In a seam welder head, a drag chain takes wires to a moving carriage. The tray bears the chain's lower run and leads the wires on. Datum: chain's centre line, front face of the front support, underside of both supports; x right, y back, mm.

- The supports have M4 threads at y 9.5 and 386.5.
- The chain is 17 wide. Its fixed bracket lies from y 184 to 212, with M3 holes at y 194 and 204; the chain lies behind it, as far as y 345.
- The wires, in bundles of 3 and 4 mm, leave the bracket forward and must turn back to the left rear.
- A carriage block sweeps x −54 to −14, y 24 to 372, 8 above the datum.
- The floor is 10.5 below the datum.
- Chain and wires weigh about 1 N.
- Make 30 a year.

The wires have to cross the path of a block that passes only 8 mm above the tray, so they go underneath. A flat plate does this without a bend: 3 mm 5052-H32, laser cut.

- A strip 32 mm wide and 396 mm long joins the supports and bears the chain.
- A slot of 12 x 32 mm, 8 mm ahead of the chain's bracket, lets the wires down.
- A wing from y 130 to 310 reaches x −64, 10 mm beyond the block. Ties through four 4 mm holes, 6 mm from its edges, hold the wires there.

The wires bear on the edges of the slot and the wing, which the laser leaves sharp enough to chafe them. So after cutting, the slot and the whole outline get a 0.5 mm chamfer on both faces.

The thickness gives the bracket's M3 screws six turns of thread. It also keeps the tray off the floor, 7.5 mm below: with its own weight the load is about 3 N, and 3 x 377³ / (48 x 70,000 x 72) = 0.7 mm of sag at most.

The part in FreeCAD (millimetres):

```python
"""Cable tray."""

import FreeCAD as App
import Part
from FreeCAD import Vector

TRAY_W, TRAY_T, TRAY_R, TRAY_SLOT = 32, 3, 3, (32, 12)  # under the drag chain
TRAY_SLOT_AT, WING_ENDS, WING_W = 160, (130, 310), 64  # along and across the tray
WING_TIES = {"zero wing": 159, "wing middle": 214, "wing rear": 299}
WING_FRONT_TIE = -30
TIE_HOLE = 4
TIE_EDGE = 6
WIRE_EDGE = 0.5  # chamfer where the wires bear
SPAN = 396
SUPPORT_T = 19
REAR_Y = 432
FRONT_Y = REAR_Y - SPAN
CHAIN_PITCH = 20
CHAIN_LINKS = (6, 2)
CHAIN_Y = 368
CHAIN_BOLTS = (8, 18)
CLEAR = {3: 3.4, 4: 4.5, 5: 5.5, 6: 6.6, 8: 9}
X, Y, Z = Vector(1, 0, 0), Vector(0, 1, 0), Vector(0, 0, 1)

TRAY_HOLES = (SUPPORT_T / 2, SPAN - SUPPORT_T / 2)
TRAY_TIES = {name: (Vector(-WING_W, y, 0), X * -1) for name, y in WING_TIES.items()}
TRAY_TIES["wing front"] = (Vector(WING_FRONT_TIE, WING_ENDS[0], 0), Y * -1)  # on an edge, and the way out
FIXED_END_Y = CHAIN_Y - CHAIN_LINKS[0] * CHAIN_PITCH


def drill(places, d, deep):
    return [Part.makeCylinder(d / 2, deep, p - Z * deep) for p in places]


def slot(at, length, width, deep):
    """A slot along y, from z = 0 down."""
    r, h = width / 2, (length - width) / 2
    a, b = at + Vector(r, -h, -deep), at + Vector(r, h, -deep)
    c, d = at + Vector(-r, h, -deep), at + Vector(-r, -h, -deep)
    wire = Part.Wire([
        Part.LineSegment(a, b).toShape(),
        Part.Arc(b, at + Vector(0, h + r, -deep), c).toShape(),
        Part.LineSegment(c, d).toShape(),
        Part.Arc(d, at + Vector(0, -h - r, -deep), a).toShape(),
    ])
    return Part.Face(wire).extrude(Z * deep)


half, (near, far) = TRAY_W / 2, WING_ENDS
corners = [(-half, 0), (half, 0), (half, SPAN), (-half, SPAN), (-half, far), (-WING_W, far), (-WING_W, near), (-half, near)]
outline = Part.makePolygon([Vector(x, y, -TRAY_T) for x, y in corners + corners[:1]])
tray = Part.Face(outline).extrude(Z * TRAY_T)
tray = tray.makeFillet(TRAY_R, [e for e in tray.Edges if e.BoundBox.ZLength > TRAY_T / 2])

tray = tray.cut(slot(Vector(0, TRAY_SLOT_AT, 0), *TRAY_SLOT, TRAY_T))
tray = tray.makeChamfer(WIRE_EDGE, [e for e in tray.Edges if e.BoundBox.ZLength < TRAY_T / 2])  # outline and slot, on both faces

cuts = drill([Vector(0, y, 0) for y in TRAY_HOLES], CLEAR[4], TRAY_T)
cuts += drill([at - out * TIE_EDGE for at, out in TRAY_TIES.values()], TIE_HOLE, TRAY_T)
cuts += drill([Vector(0, FIXED_END_Y - FRONT_Y - y, 0) for y in CHAIN_BOLTS], 3, TRAY_T)

result = tray.cut(cuts).removeSplitter()
Part.show(result)
```
